- A cross-piece under a belt conveyor. Two a cell stand on legs; the third is joined to the conveyor's side plates under its drive end.
- Datum: outer face of the conveyor's front side plate, measured toward the back. The side plates are 6 mm thick and 500 mm apart over their outsides; their lower edges are at 790 mm height.
- Legs: up to 45 mm wide, centred at 161 and 507 mm, tops at 750 mm height.
- On the two with legs, upright lugs 28 mm wide stand from -7.5 to -1.5 and from 501.5 to 507.5 mm. The third has none.
- On the third, two stays push up from below at 85 and 275 mm, 1 kN each.
- Load on legs: 800 N from each side plate.
- Wet area. 120 a year.

Legs and conveyor leave exactly 40 mm of height, so I use 40 x 40 x 3 mm stainless box section. A flat bar on edge would fit too, but gives the lugs no seat and twists.

On legs, the front side plate sits 158 mm outside the nearer leg: 800 x 158 / 4,660 mm³ = 27 MPa. The third one spans between the side plates, and the two stays bend it to about 34 MPa. One section therefore serves both jobs.

It is 555 mm long, from -20 to 535 mm. That covers the front lug with 12 mm to spare and the rear leg with 5 mm. Only the sawn tube and its two end plates are drawn; lugs, legs and side plates are welded on. The 6 mm corners leave a 28 mm flat for the lugs.

In a wet area, open ends let water and dirt collect inside the tube, where nobody can clean. So each end has a stainless plate of 33 x 33 x 3 mm with 3 mm corners, set in flush and welded tight all round. The bore is 34 mm, so the plate slides in with 0.5 mm on each side, which the weld fills; plate and weld are drawn as one. The plates add nothing to the 555 mm.

CAD program (CadQuery, mm):

```python
"""Trestle, drawn upright: z runs toward the conveyor's back, and z = 0 is the front end, at -20 mm from the brief's datum."""

import cadquery as cq

LIGHT_WALL = 3
TRESTLE = 40
TRESTLE_L = 555
END_PLATE_T = 3  # 33 x 33 with 3 mm corners, welded tight all round to keep water out

w, h, wall, length = TRESTLE, TRESTLE, LIGHT_WALL, TRESTLE_L

# each plate is drawn with the weld that fills the 0.5 mm round it
cavity = (
    cq.Workplane("XY", origin=(0, 0, END_PLATE_T))
    .box(w - 2 * wall, h - 2 * wall, length - 2 * END_PLATE_T, centered=(True, True, False))
    .edges("|Z")
    .fillet(wall)
)

result = (
    cq.Workplane("XY")
    .box(w, h, length, centered=(True, True, False))
    .edges("|Z")
    .fillet(2 * wall)
    .cut(cavity)
)
```
